Two of these frames, one low and one high, tie the sheet walls of a microplate rack together and carry its doors. Origin: plate centre, frame's mid-height; y rearward.
- Walls: outer faces at x ±65.4 and, behind, y 44.3; M2.5 screws at y ±33 and x ±55. The front stays open for plates.
- Low frame: a tab in each wall, within y ±21, bends out by up to 3 mm.
- High frame: handle legs 2.5 mm thick fold beside the walls, on M3 pivots at y -2, z 10. They lift 65 N.
- Door arms, 29.6 mm high, lie outside x ±75.3. They turn on 4 mm pins at x ±83, y 36, and stop on 4 mm pins at x ±83.8, y -6.
- Door screw heads reach in to x ±72.5 at y -35.5.
- Racks stand at 216 mm pitch. Yearly need: 720.

One U-shaped piece, milled from 6061-T6 and anodised, serves both heights. What makes that possible is a pocket 4.6 mm deep and 45 mm long in each flank: in the low frame the wall's tab bends into it, and in the high one the handle's legs turn in it.

Each flank has a groove 30 mm high, open outward, which leaves the door arm 0.2 mm above and below. The 5 mm lips over and under the groove hold every pin at both ends, in 3.98 mm bores that grip a 4 mm pin. Between pocket and groove 5 mm of wall remains for the handle pivots' M3 threads.

The front ends are cut back to x 71.5, which clears the door's screw heads by 1 mm. The frame is 176 mm wide, so 40 mm stays free between racks for the doors to swing.

The model, in OpenSCAD:

```openscad
// Band.

$fn = 96;

NEST_X = 64.2;  // half of the ANSI/SLAS nest, 128.4 x 86.2
NEST_Y = 43.1;
SHEET = 1.2;
BAND_H = 40;
GROOVE_H = 30;
FLANGE_X = 47;
BAND_X = 88;
BAND_BACK = 62;
RELIEF_X = 70;
RELIEF_Y = 22.5;
ARM_X = 75.3;
POST_Y = 33;
FLANGE_SCREW_X = 55;
HINGE = [83, 36];
CATCH = [83.8, -6];
PIVOT_Y = -2;
PIVOT_Z = 10;
WALL_X = NEST_X + SHEET;

ARC_STEPS = 24;
eps = 0.01;

function unit(v) = v / norm(v);

function mirrored(half) = concat(half,
    [for (i = [len(half) - 1 : -1 : 0]) let (c = half[i])
        if (c[0] != 0) [-c[0], c[1], c[2]]]);

// The arc of radius r that rounds corner p between its neighbours a and b.
function arc(a, p, b, r) =
    let (
        u = unit(a - p),
        v = unit(b - p),
        angle = acos(u * v),
        centre = p + unit(u + v) * r / sin(angle / 2),
        start = p + u * r / tan(angle / 2) - centre,
        from = atan2(start[1], start[0]),
        turn = sign(u[1] * v[0] - u[0] * v[1]) * (180 - angle)
    )
    [for (i = [0 : ARC_STEPS])
        let (t = from + turn * i / ARC_STEPS)
        centre + r * [cos(t), sin(t)]];

// An outline; a third number rounds that corner.
module outline(corners) {
    n = len(corners);
    xy = [for (c = corners) [c[0], c[1]]];
    polygon([for (i = [0 : n - 1])
        each is_num(corners[i][2])
            ? arc(xy[(i + n - 1) % n], xy[i], xy[(i + 1) % n], corners[i][2])
            : [xy[i]]]);
}

module plan() {
    y = NEST_Y + SHEET;
    outline(mirrored([
        [FLANGE_X - 0.5, 54, 5],
        [FLANGE_X - 0.5, y],
        [WALL_X, y, 3.2],
        [WALL_X, RELIEF_Y],
        [RELIEF_X, RELIEF_Y, 3.2],
        [RELIEF_X, -RELIEF_Y, 3.2],
        [WALL_X, -RELIEF_Y],
        [WALL_X, -41],
        [71.5, -41, 2],
        [71.5, -28.5, 3.2],
        [BAND_X, -24, 9],
        [BAND_X, 54, 16],
        [0, BAND_BACK + 3, 400]
    ]));
}

// The groove and the holes of the right-hand side.
module side_cuts() {
    translate([ARM_X - 0.3, -BAND_BACK, -GROOVE_H / 2])
        cube([BAND_X - ARM_X + 0.3 + eps, 2 * BAND_BACK, GROOVE_H]);

    for (p = [HINGE, CATCH])
        translate([p[0], p[1], -BAND_H / 2 - eps])
            cylinder(d = 3.98, h = BAND_H + 2 * eps);

    translate([RELIEF_X - eps, PIVOT_Y, PIVOT_Z])
        rotate([0, 90, 0])
            cylinder(d = 3, h = 6 + eps);

    // M2.5 holes for the wall screws
    for (y = [POST_Y, -POST_Y])
        translate([NEST_X, y, 0])
            rotate([0, 90, 0])
                cylinder(d = 2.5, h = 18);
    translate([FLANGE_SCREW_X, NEST_Y, 0])
        rotate([-90, 0, 0])
            cylinder(d = 2.5, h = 18);
}

module band() {
    difference() {
        linear_extrude(BAND_H, center = true) plan();
        for (side = [0, 1])
            mirror([side, 0, 0]) side_cuts();
    }
}

band();
```
